- Holds two drive plates apart and backs up a sliding laminate bar against the thrust of a pinion.
- Datum: the pinion's axis. The plates' inner faces are 70 mm apart. The bar's back face runs 65 mm behind the axis and needs about 0.2 mm of play.
- Each plate has a 9 mm hole for an M8 × 20 bolt, 45 mm to the side and 77.2 mm behind the axis. Plate and washer take 7.6 mm of the bolt.
- Thrust: up to 171 N, and one pillar may have to take all of it. The bar slides past a few times a year.
- Under transformer oil.
- 600 pieces a year.

A plain round does both jobs: its ends space the plates and its side is the running face. The bar's face and the bolt holes leave 12.2 mm, so a diameter of 24 mm gives the 0.2 mm of play when the bolts sit central in their holes. The 9 mm holes let the pillar shift 0.5 mm either way, enough to jam the bar or to leave 0.7 mm, so it is set with a 0.2 mm feeler against the bar's back face while the bolts are tightened.

As a beam 70 mm long with 171 N in the middle, the bending moment is 2,990 N·mm. Over 1,357 mm³ that is 2.2 MPa, so strength is no issue and free-cutting steel will do. It turns and taps cleanly, and zinc plating protects it until it is under oil.

Both ends are faced to 70 mm, chamfered 0.5 mm and tapped M8. The holes are 20 mm deep, so the 12.4 mm of bolt that enters cannot bottom. There is 8 mm of wall around the thread.

CAD program (CadQuery, mm):

```python
"""Back pillar. Spaces the plates and takes the thrust of the teeth.

The origin is the middle of the pillar, not the pinion's axis; z runs along the pillar.
"""

import math
import cadquery as cq

CORE = {5: 4.2, 6: 5, 8: 6.8}  # tap drills
BAR_H = 70
BACKING_D, BACKING_DEPTH = 24, 20


def point_of(d):
    """Length of a 118 degree drill's point."""
    return d / 2 / math.tan(math.radians(59))


def turned(outline):
    """A solid about Z from its half section, as (diameter, z)."""
    return (
        cq.Workplane("XZ")
        .polyline([(d / 2, z) for d, z in outline])
        .close()
        .revolve(360, (0, 0), (0, 1))
    )


def tapped(m, depth):
    """The room of a blind hole that runs down from z = 0; a thread stops short of the bottom."""
    d = CORE[m]
    return turned([
        (0, 0), (m, 0), (m, 1.5 - depth), (d, 1.5 - depth),
        (d, -depth), (0, -depth - point_of(d)),
    ])


pillar = cq.Workplane("XY").cylinder(BAR_H, BACKING_D / 2).faces("|Z").edges().chamfer(0.5)
hole = tapped(8, BACKING_DEPTH).translate((0, 0, BAR_H / 2))

result = pillar.cut(hole).cut(hole.mirror("XY"))
```
